- Carries torque from the second gear of a model servo to its output wheel: 0.19 N m at stall, 123 rpm running free.
- Runs on a fixed steel pin, 1.5 mm. Datum: that axis, and the gear's lower end, z = 0. Below it the first gear turns on the same pin; its top, at z = -0.05, carries this gear.
- Output wheel: 27 teeth, module 0.6, 17.16 mm across, at 11.25 mm; its top is at z = 4.25. Its hub above that has a radius of 3.5 mm. Reduction 2.7:1.
- On the opposite side, at 9.15 mm, an 8-tooth pinion of module 0.5, 5.3 mm across, ends at z = 7.75. Reduction 3.5:1. Below z = 3.55 that gear is 9.6 mm across, and below z = -0.25 its wheel is 15.5 mm across.
- A case boss, 3.4 mm across, comes down round the pin to z = 6.2. The ceiling is at z = 8.15.
- The output wheel swells in damp air.
- Greased, -20 to 60 °C. Annual need: 50,000.

The two meshes lie at different heights, so this is a pinion below a wheel, moulded as one piece in acetal, which runs well on a greased steel pin.

The pinion has 10 teeth of module 0.6 and carries 60 N. So few teeth would be undercut; a profile shift of 0.45 thickens their roots, where I estimate 40 MPa. Its root circle leaves 0.17 mm under the output wheel's tips, for swelling.

The wheel has 28 teeth of module 0.5 and is 14.9 mm across, which clears the output's hub by 0.3 mm. It begins 0.3 mm above the output wheel and is 3.3 mm thick, for 0.193 / 0.007 = 28 N.

A dish 8.6 mm across and 1.9 mm deep in its top takes the case boss and evens the wall. That leaves a bore 5.95 mm long to keep the gear upright. The pinion's lower end is chamfered to lead it into mesh. Three gates lie in dimples in the top of the rim.

CAD program (build123d, mm):

```python
"""Third gear."""

from math import acos, cos, degrees, pi, radians, sin, tan
from build123d import *

ROOT_R = 0.35  # inside corners of the mouldings
PRESSURE_ANGLE = 20
IDLER_CENTRES, OUTPUT_CENTRES = 9.15, 11.25  # each within 0.03
STAGES = [  # module, teeth of pinion and wheel, centres, the pinion's profile shift and the wheel's addendum in modules, backlash
    (0.3, 9, 53, IDLER_CENTRES, 0.35, 0.1, 0.07),  # at stall: 1.6 N on a tooth, 13 MPa in the pinion's root and 20 in the wheel's
    (0.35, 9, 44, IDLER_CENTRES, 0.3, 0.2, 0.07),  # 8 N, 24 and 38 MPa
    (0.5, 8, 28, IDLER_CENTRES, 0.3, 0.9, 0.05),  # 28 N, 34 and 37 MPa
    (0.6, 10, 27, OUTPUT_CENTRES, 0.45, 0.8, 0.07),  # 60 N, 40 MPa, and 57 in the glass-filled output wheel
]
TIP_ROOM, TOOTH_LEAD_IN = 0.12, 0.3  # under each tooth's tip; on the ends that slide into mesh
OUTPUT_TIP_ROOM = 0.17  # under the tips of the output wheel, whose nylon swells in damp air
GEAR_BORE = 1.53
GEAR3_FACE = 3.3
GEAR3_HEIGHT = 7.85
GEAR3_DISH_D, GEAR3_DISH = 8.6, 1.9
GATES, DIMPLE_D, DIMPLE = 3, 1.3, 0.3  # each gear is fed by a ring of pin gates, whose scars lie in dimples
GEAR3_GATE_R = 5.3
HANGING = (Align.CENTER, Align.CENTER, Align.MAX)


def level(z):
    return Plane.XY.offset(z)


def polar(radius, angle):
    return radius * cos(radians(angle)), radius * sin(radians(angle))


def involute(angle):
    return tan(angle) - angle


def gear_outline(module, teeth, thickness, tip_r, root_r, tooth_at):
    """Involute teeth with round roots; one tooth points along the angle tooth_at."""
    pitch_r = module * teeth / 2
    base_r = pitch_r * cos(radians(PRESSURE_ANGLE))
    foot_r = max(base_r, root_r + 0.4 * module)
    half = lambda r: degrees(thickness / 2 / pitch_r + involute(radians(PRESSURE_ANGLE)) - involute(acos(min(base_r / r, 1))))
    radii = [foot_r + (tip_r - foot_r) * share for share in (0, 0.15, 0.4, 0.7, 1)]
    step = 360 / teeth
    with BuildSketch() as outline:
        with BuildLine():
            for middle in (tooth_at + k * step for k in range(teeth)):
                rising = [polar(r, middle - half(r)) for r in radii]
                falling = [polar(r, middle + half(r)) for r in reversed(radii)]
                Spline(rising)
                Line(rising[-1], falling[0])
                Spline(falling)
                ThreePointArc(falling[-1], polar(root_r, middle + step / 2), polar(foot_r, middle + step - half(foot_r)))
        make_face()
    return outline.sketch


def tip_radius(stage, wheel=True):
    module, pinion_teeth, wheel_teeth, _, shift, addendum, _ = STAGES[stage]
    return module * (wheel_teeth / 2 + addendum if wheel else pinion_teeth / 2 + 1 + shift)


def pinion_thickness(stage):
    module, _, _, _, shift, _, _ = STAGES[stage]
    return module * (pi / 2 + 2 * shift * tan(radians(PRESSURE_ANGLE)))


def pinion_outline(stage, toward, tip_room=TIP_ROOM):
    """The stage's pinion, with a tooth toward its wheel."""
    module, teeth, _, centres, *_ = STAGES[stage]
    return gear_outline(module, teeth, pinion_thickness(stage), tip_radius(stage, wheel=False), centres - tip_radius(stage) - tip_room, toward)


def wheel_outline(stage, toward):
    """The stage's wheel, with a gap toward its pinion. Its teeth fill what the pinion leaves at the working pressure angle, less the backlash."""
    module, pinion_teeth, teeth, centres, _, _, backlash = STAGES[stage]
    pitch_ds, angle = module * (pinion_teeth + teeth), radians(PRESSURE_ANGLE)
    working = acos(pitch_ds / 2 * cos(angle) / centres)
    thickness = pi * module - pinion_thickness(stage) + pitch_ds * (involute(working) - involute(angle)) - backlash
    return gear_outline(module, teeth, thickness, tip_radius(stage), centres - tip_radius(stage, wheel=False) - TIP_ROOM, toward + 180 / teeth)


def circle_at(part, z, d):
    """The circular edge at that height whose diameter is nearest d."""
    circles = part.edges().filter_by(GeomType.CIRCLE).filter_by_position(Axis.Z, z - 0.01, z + 0.01)
    return min(circles, key=lambda edge: abs(2 * edge.radius - d))


def edge_ring(radius, z, size):
    """What a chamfer takes off an outer edge at that radius and height; a negative size chamfers a lower end."""
    with BuildPart() as ring:
        with BuildSketch(Plane.XZ):
            Polygon((radius - abs(size), z), (radius + abs(size), z), (radius + abs(size), z - 2 * size), align=None)
        revolve(axis=Axis.Z)
    return ring.part


def gear_bore(bottom, top):
    """The running bore, with a lead-in for the pin at its lower end."""
    with Locations(Location((0, 0, bottom), (180, 0, 0))):
        CounterSinkHole(GEAR_BORE / 2, GEAR_BORE / 2 + 0.2, top - bottom, 90)


def gate_dimples(radius, z=0.0):
    with Locations((0, 0, z)):
        with PolarLocations(radius, GATES):
            Cylinder(DIMPLE_D / 2, 2 * DIMPLE, mode=Mode.SUBTRACT)


with BuildPart() as gear:
    extrude(pinion_outline(3, 90, OUTPUT_TIP_ROOM), amount=GEAR3_HEIGHT)
    add(edge_ring(tip_radius(3, wheel=False), 0, -TOOTH_LEAD_IN), mode=Mode.SUBTRACT)
    extrude(level(GEAR3_HEIGHT - GEAR3_FACE) * wheel_outline(2, -90), amount=GEAR3_FACE)
    with Locations((0, 0, GEAR3_HEIGHT)):  # dish that evens the wall and takes the boss of the centre pin
        Cone(GEAR3_DISH_D / 2 - 0.2, GEAR3_DISH_D / 2, GEAR3_DISH, align=HANGING, mode=Mode.SUBTRACT)
    fillet(circle_at(gear, GEAR3_HEIGHT - GEAR3_DISH, GEAR3_DISH_D), ROOT_R)
    gear_bore(0, GEAR3_HEIGHT - GEAR3_DISH)
    gate_dimples(GEAR3_GATE_R, GEAR3_HEIGHT)

result = gear.part
```
